A spraying drone carries 20 L of pesticide or leaf fertiliser in this tank, in full sun. From the outlet's axis, with x forward and z up from the frame's underside, it hangs on eight M5 at x ±30 and ±84, y ±142; a battery 116 long and 172 wide hangs centred into its space down to z -108, where no water may stand, and 20 mm legs stand at x ±172, y ±139, spreading outward below z -48. The outlet neck needs a 25 mm hole at the lowest point and the filler neck a 50 mm hole at x 318, z 82; a pump plate takes four M5, 62 by 48 apart, on a flat sloping 42° at the lower rear, and a sensor bracket three M5 on a steep flat at the lower front, all within 720 by 350 mm and above z -260, with 400 N on the mounts at full thrust and 300 tanks a year.

The shape is hollow, with a pit in its roof and a passage through it, and must not leak. Rotational moulding makes that in one piece without seams, and its mould suits 300 a year. HDPE withstands the chemicals; the wall is 3 mm.

The well for the battery is 182 mm wide at its floor, 5 mm clear on each side and 10 mm under the pack. Its sides have 1.5° of draft. It also breaks the slosh, and a 20 mm chimney drains it through the tank's bottom. Rounded scoops clear the legs, and a tower rises to the filler.

Polyethylene doesn't bond to metal, so the 15 blind inserts have a hexagon against turning and a groove against pull-out, and the wall closes round them. The eight mounts on the roof carry 50 N each on average, but the full tank's load acts about 30 mm ahead of the outlet's axis, which adds 400 × 30 × 84 / (4 × (30² + 84²)) = 32 N to each of the front two: they carry about 80 N. The bottom falls to the outlet, and only the two neck holes are cut afterwards.

The model, in CadQuery:

```python
"""Tank. x runs forward from the outlet's axis; the frame's underside lies at z = 432."""

import math
from math import cos, radians, sin, tan
import cadquery as cq

FRAME_LOW = 432
TANK_ROWS = ((192, -62, 44, 42, 2.3, 2.3), (199, -112, 58, 72, 2.6, 2.3), (212, -156, 72, 92, 3, 2.3), (223, -178, 110, 102, 3.2, 2.4),
             (229, -187, 215, 107, 3.3, 3), (242, -202, 250, 114, 3.5, 3.4), (282, -246, 268, 135, 3.8, 3.4), (320, -280, 306, 151, 4, 3.1),
             (348, -296, 348, 159, 4.1, 2.9), (388, -305, 380, 164, 4.3, 2.8), (420, -307, 383, 165, 4.4, 2.8), (480, -304, 380, 162, 4.4, 2.8),
             (525, -298, 374, 156, 4.4, 2.8))
TANK_WALL = 3
TANK_LOW = TANK_ROWS[0][0]
TANK_TOP = FRAME_LOW - 1
TANK_EDGE = 7
TOWER_D, TOWER_TOP = 98, 514  # the part of the tank that rises to the filler
WELL_Z, WELL_Y, WELL_DRAFT = 314, 91, 1.5  # the well in the roof takes the battery, breaks the slosh and leaves 20 L under the roof
WELL = ((-274, TANK_TOP + 20), (-256, 390, 30), (-120, WELL_Z, 40), (125, WELL_Z, 40), (238, 380, 30), (250, TANK_TOP + 20))
DRAIN_AT, DRAIN_D = (-40, 50), 20  # a moulded chimney drains the well through the tank's bottom
SCOOP = ((116, 180), (142, 114), (206, 114), (233, 180))  # room for a leg, in plan
FILLER_X = 318
FILLER_HOLE = 50
OUTLET_HOLE = 25
PUMP_SEAT, PUMP_SLOPE = (-217, 272), 42  # a point of the rear flat, and its slope
SENSOR_SEAT, SENSOR_LEAN = (246, 256), 5  # a point of the front flat, and its lean from upright
TANK_SCREWS = [(x, s * 142) for x in (-84, -30, 30, 84) for s in (1, -1)]
PUMP_NUTS = [(x, y) for x in (-41, 21) for y in (-24, 24)]
SENSOR_NUTS = [(-13, -24), (-13, 24), (5, 0)]
INSERT_AF, INSERT_HEX, INSERT_GROOVE, INSERT_L, NUT_HEAD = 9, 5, 1.5, 12, 1  # blind inserts, moulded in and a little proud; the wall closes round them
QUARTERS = ((1, 1), (1, -1), (-1, -1), (-1, 1))  # front left, front right, rear right, rear left


def polar(diameter, count, start=0):
    return [(diameter / 2 * cos(radians(start + 360 * k / count)), diameter / 2 * sin(radians(start + 360 * k / count))) for k in range(count)]


def smooth(rows, count):
    """Rows at even steps on curves that pass through the given ones and never overshoot them."""
    steps = [math.hypot(b[0] - a[0], sum(abs(v - u) for u, v in zip(a[1:4], b[1:4])) / 3) for a, b in zip(rows, rows[1:])]
    rates = [[(v - u) / h for u, v in zip(a, b)] for a, b, h in zip(rows, rows[1:], steps)]
    slopes = [rates[0], *([2 * p * q / (p + q) if p * q > 0 else 0 for p, q in zip(a, b)] for a, b in zip(rates, rates[1:])), rates[-1]]
    out = []
    for i in range(count):
        s, k = i * sum(steps) / (count - 1), 0
        while k < len(steps) - 1 and s > steps[k]:
            s, k = s - steps[k], k + 1
        t, h = s / steps[k], steps[k]
        out.append([(1 + 2 * t) * (1 - t) ** 2 * a + t * (1 - t) ** 2 * h * p + t * t * (3 - 2 * t) * b + t * t * (t - 1) * h * q
                    for a, b, p, q in zip(rows[k], rows[k + 1], slopes[k], slopes[k + 1])])
    return out


def plan(z, tail, nose, half, tail_n, nose_n, count=40):
    """Points round one level of a skin."""
    points = []
    for c, s in polar(2, count):
        n = nose_n if c > 0 else tail_n
        r = (abs(c) ** n + abs(s) ** n) ** (-1 / n)
        points.append(cq.Vector((nose + tail) / 2 + (nose - tail) / 2 * r * c, half * r * s, z))
    return points


def skin(rows, count, wall=0, floor=0):
    """A smooth solid through the rows. With a wall, the room inside it, which begins floor above the first row."""
    grid = [plan(*row) for row in smooth(rows, count)]
    wires = []
    for k, level in enumerate(grid):
        points = []
        for i, point in enumerate(level):
            rising = grid[min(k + 1, count - 1)][i] - grid[max(k - 1, 0)][i]
            point = point - (level[(i + 1) % len(level)] - level[i - 1]).cross(rising).normalized() * wall
            if wall and k in (0, count - 1):
                point = point + rising * ((level[i].z + (-wall if k else floor) - point.z) / rising.z)
            points.append(point)
        edge = cq.Edge.makeSpline(points, periodic=True, parameters=[float(i) for i in range(len(points) + 1)])
        wires.append(cq.Wire.assembleEdges([edge]))
    return cq.Solid.makeLoft(wires)


def rounded(corners):
    """A counterclockwise wire from (x, y) or (x, y, radius) corners."""
    corners = list(corners)
    if sum(a[0] * b[1] - b[0] * a[1] for a, b in zip(corners, corners[1:] + corners[:1])) < 0:
        corners.reverse()
    face = cq.Face.makeFromWires(cq.Wire.makePolygon([cq.Vector(c[0], c[1], 0) for c in corners], close=True))
    for x, y, radius in (c for c in corners if len(c) > 2):
        corner = min(face.Vertices(), key=lambda v: (v.Center() - cq.Vector(x, y, 0)).Length)
        face = face.fillet2D(radius, [corner])
    return face.outerWire()


def drawn(plane, *wires):
    """A workplane with the wires drawn on it."""
    return cq.Workplane(plane).newObject([w.moved(cq.Location(plane)) for w in wires]).toPending()


def revolved(corners):
    """A solid of revolution about z from (radius, z) corners."""
    return drawn(cq.Plane.named("XZ"), rounded(corners)).revolve(360, (0, 0, 0), (0, 1, 0))


def level(z):
    return cq.Plane((0, 0, z), (1, 0, 0), (0, 0, 1))


def below(z):
    """All the room under a level."""
    return cq.Workplane("XY").box(900, 400, z, centered=(True, True, False))


def seat(point, facing):
    """A flat on the tank's middle line; facing is its normal's angle above +x."""
    return cq.Plane((point[0], 0, point[1]), (sin(radians(facing)), 0, -cos(radians(facing))), (cos(radians(facing)), 0, sin(radians(facing))))


PUMP_FLAT = seat(PUMP_SEAT, 270 - PUMP_SLOPE)
SENSOR_FLAT = seat(SENSOR_SEAT, -SENSOR_LEAN)


def tank_form(wall=0):
    """The tank's outside, or with a wall the room within it."""
    def grown(wire):
        return wire.offset2D(wall)[0] if wall else wire

    def on_flat(flat, distance):
        point = flat.toWorldCoords((distance, 0))
        return point.x, point.z

    side = cq.Plane.named("XZ", (0, 200, 0))

    # scoops for the legs
    scoops = [grown(rounded([(sx * x, sy * y, 12) for x, y in SCOOP])) for sx, sy in QUARTERS]
    form = cq.Workplane(obj=skin(TANK_ROWS, 44, wall, wall)).cut(drawn(level(200), *scoops).extrude(400))
    form = (
        form.faces().filter(lambda f: f.geomType() != "BSPLINE" and abs(f.normalAt().z) < 0.1)
        .edges("%BSPLINE").filter(lambda e: e.Center().z < TOWER_TOP)
        .fillet(10 - wall)
    )
    form = form.intersect(below(TANK_TOP - wall))
    form = form.faces(">Z").edges("%BSPLINE").first().fillet(TANK_EDGE - wall)

    # flats for the pump and the sensors
    flats = [
        grown(rounded([on_flat(PUMP_FLAT, -200), on_flat(PUMP_FLAT, 200), (-450, 150)])),
        grown(rounded([on_flat(SENSOR_FLAT, 80), (*on_flat(SENSOR_FLAT, -34), 14), (450, 400), (450, 170)])),
    ]
    form = form.cut(drawn(side, *flats).extrude(400))
    form = form.faces(cq.selectors.ParallelDirSelector(SENSOR_FLAT.zDir)).edges("%BSPLINE").fillet(TANK_EDGE - wall)

    top = WELL[0][1]
    mouth = WELL_Y + (top - WELL_Z) * tan(radians(WELL_DRAFT))
    across = grown(rounded([(-WELL_Y, WELL_Z - 5), (WELL_Y, WELL_Z - 5), (mouth, top), (-mouth, top)]))
    well = (
        drawn(side, grown(rounded(WELL))).extrude(400)
        .intersect(drawn(cq.Plane.named("YZ", (-400, 0, 0)), across).extrude(800))
        .intersect(below(top - 5))
    )
    well = well.edges().filter(lambda e: abs(e.Center().y) > 1 and e.Center().z < top - 6).fillet(10 + wall)
    form = form.cut(well)
    form = form.newObject(form.faces(">Z").val().innerWires()[0].Edges()).fillet(TANK_EDGE - wall)

    r, roof, top_z = TOWER_D / 2 - wall, TANK_TOP - wall, TOWER_TOP - wall
    tower = revolved([(0, roof - 2), (r + 7 + wall, roof - 2), (r + 7 + wall, roof), (r + 1.5, roof, 5 + wall), (r, top_z, 6 - wall), (0, top_z)])
    form = form.union(tower.translate((FILLER_X, 0, 0)))

    r, low, floor = DRAIN_D / 2 + wall, TANK_LOW + wall * tan(radians(22.5)), WELL_Z - wall
    drain = revolved([(0, low), (r + 11, low), (r + 2, low + 9, 7 - wall), (r, floor, 6 - wall), (r + 8, floor), (r + 8, floor + 5), (0, floor + 5)])
    return form.cut(drain.translate((*DRAIN_AT, 0)))


INSERTS = [cq.Location(flat) * cq.Location(cq.Vector(x, y, 0))
           for places, flat in ((TANK_SCREWS, level(TANK_TOP)), (PUMP_NUTS, PUMP_FLAT), (SENSOR_NUTS, SENSOR_FLAT)) for x, y in places]


def insert_form():
    """A tank insert's outside: the hexagon takes the torque, the groove under it the pull. Polyethylene doesn't stick to it, but shuts it in."""
    r, collar = INSERT_AF / 2, -INSERT_HEX - INSERT_GROOVE
    return (
        cq.Workplane(level(NUT_HEAD))
        .polygon(6, INSERT_AF / cos(radians(30)))
        .extrude(-INSERT_HEX - NUT_HEAD)
        .union(revolved([(0, 0), (r - 1, 0), (r - 1, collar), (r, collar), (r, -INSERT_L, 3), (0, -INSERT_L)]))
    )


r, low = INSERT_AF / 2 + TANK_WALL, -INSERT_L - TANK_WALL
boss = revolved([(0, -1), (r + 3.5, -1), (r + 0.3, -4.2), (r - 0.3, low, 6), (0, low)]).val()
nut = insert_form().val()

tank = (
    tank_form()
    .cut(tank_form(TANK_WALL))
    .union(cq.Workplane("XY").newObject([boss.moved(place) for place in INSERTS]))
    .cut(cq.Workplane("XY").newObject([nut.moved(place) for place in INSERTS]))
    .cut(cq.Workplane("XY", origin=(FILLER_X, 0, TOWER_TOP + 1)).circle(FILLER_HOLE / 2).extrude(-6))
    .cut(cq.Workplane("XY", origin=(0, 0, TANK_LOW - 1)).circle(OUTLET_HOLE / 2).extrude(6))
)

result = tank
```
